A tube that carries a stepper motor's rotor and leaves its axis open for vacuum or wires.
- Datum: the motor's mounting face, z = 0, rearwards positive. The body ends at z = 33.6; a pilot reaches z = −1.8.
- Both ends take hubs 15 mm long on 10 mm (0/−0.013). The bore is 8 mm, clear right through.
- Ball bearings, 10 mm bore, at z = 2.8 to 7.8 and 24.1 to 29.1; they come on over the ends and must grip. A 2 mm spacer lies inside each.
- Two toothed steel cores with a ring magnet between them, z = 10.1 to 22.1, their length varying by about 0.25 mm. They are pressed on from opposite ends. Bore 12.96 mm, with a flat 5.98 mm from the axis that sets their angle.
- The magnet's flux must not pass from core to core through this piece.
- Loads: 5 N across the front tip, 10 N along, 0.14 N m.
- 20,000 a year.

The magnet settles the material: ordinary steel would bridge the two cores, so this is austenitic stainless 303. It is turned from thick tube, which saves drilling a long 8 mm hole, and then ground.

The ends stand out 20 mm, so a 15 mm hub sits on full diameter clear of the pilot. Tapers 1.2 mm long lead hubs and bearings on. The journals are 10.01 mm: the bearings slide over the 10 mm ends and grip only where they belong. Reliefs 0.1 mm deep let the grinding wheel run out.

The cores' seat is 13 mm, 0.04 mm over their bore, with a flat milled 6 mm from the axis. It is 12.3 mm long for a 12 mm rotor, so a long rotor doesn't push on the spacer.

At the relief in front of the front bearing, 5 N × 22.3 mm on a section of 51 mm³ gives 2.2 MPa, so the 1 mm wall is ample. A fine groove runs round the rear end.

The part in build123d (millimetres):

```python
"""Hollow shaft. z = 0 is the motor's mounting face."""

from build123d import *

FRONT_LEN = 8
REAR_LEN = 9.6
SHEET = 0.5
STATOR_SHEETS = 32
STACK_LEN = STATOR_SHEETS * SHEET  # the stator's length, within half a sheet
REAR_AT = FRONT_LEN + STACK_LEN
BODY_LEN = REAR_AT + REAR_LEN
LEAD_IN, EDGE = 0.3, 0.2  # chamfers where pieces enter each other; broken edges
CORE_SHEETS = 10
CORE_LEN = CORE_SHEETS * SHEET
MAGNET_LEN = 2
ROTOR_LEN = 2 * CORE_LEN + MAGNET_LEN
ROTOR_SHIFT = 0.1  # the rotor's middle lies this far behind the stator's
ROTOR_AT = FRONT_LEN + (STACK_LEN - ROTOR_LEN) / 2 + ROTOR_SHIFT
SPACER_LEN = 2
SHAFT_D = 10  # at both ends
SHAFT_BORE = 8
SHAFT_OUT = 20
TIP_LEAD, TIP_DROP = 1.2, 0.2  # tapered lead-in at both ends
MARK_AT, MARK_W, MARK_DEEP = 3, 0.5, 0.1  # fine groove behind the rear tip
SEAT_D = 13  # the cores' seat, knurled
SEAT_LEN = ROTOR_LEN + 0.3  # a little over the rotor, for the scatter of sheets and magnet
SEAT_END = ROTOR_AT + ROTOR_LEN  # the rear core is pressed flush with this shoulder
SEAT_AT = SEAT_END - SEAT_LEN
FLAT_AT = 6  # from the axis to the flat that clocks the cores
RELIEF_W, RELIEF_DEEP = 0.8, 0.1  # grinding relief at both ends of each journal
BEARING_W = 5
FRONT_BEARING_AT = SEAT_AT - SPACER_LEN - BEARING_W
REAR_BEARING_AT = SEAT_END + SPACER_LEN
JOURNAL_D = SHAFT_D + 0.01  # m5: the inner rings slide over the ends and grip here
JOURNALS = (FRONT_BEARING_AT - 0.5, REAR_BEARING_AT + BEARING_W + 0.5)  # from and to


def section(*points):
    """Half a section through the axis, from (radius, z) corners."""
    with BuildSketch(Plane.XZ) as sketch:
        Polygon(*points, align=None)
    return sketch.sketch


front, rear, r, bore = -SHAFT_OUT, BODY_LEN + SHAFT_OUT, SHAFT_D / 2, SHAFT_BORE / 2
with BuildPart() as shaft:
    revolve(section((bore, front), (r - TIP_DROP, front), (r, front + TIP_LEAD), (r, SEAT_AT), (SEAT_D / 2 - LEAD_IN, SEAT_AT), (SEAT_D / 2, SEAT_AT + LEAD_IN),
                    (SEAT_D / 2, SEAT_END - LEAD_IN), (SEAT_D / 2 - LEAD_IN, SEAT_END), (r, SEAT_END), (r, rear - TIP_LEAD), (r - TIP_DROP, rear), (bore, rear)), Axis.Z)
    chamfer([e for e in shaft.edges().filter_by(GeomType.CIRCLE) if abs(e.radius - bore) < 0.01], EDGE)
    with BuildSketch(Plane.XY.offset(JOURNALS[0])):
        Circle(JOURNAL_D / 2)
        Circle(bore, mode=Mode.SUBTRACT)
    extrude(amount=JOURNALS[1] - JOURNALS[0])
    with BuildSketch(Plane.XZ):
        with Locations((r, JOURNALS[0] - RELIEF_W / 2), (r, SEAT_AT - RELIEF_W / 2), (r, SEAT_END + RELIEF_W / 2), (r, JOURNALS[1] + RELIEF_W / 2)):
            Rectangle(2 * RELIEF_DEEP, RELIEF_W)
        with Locations((r, rear - MARK_AT)):
            Rectangle(2 * MARK_DEEP, MARK_W)
    revolve(axis=Axis.Z, mode=Mode.SUBTRACT)
    with Locations((FLAT_AT, 0, SEAT_AT + SEAT_LEN / 2)):
        Box(SEAT_D, SEAT_D, SEAT_LEN, align=(Align.MIN, Align.CENTER, Align.CENTER), mode=Mode.SUBTRACT)

result = shaft.part
```
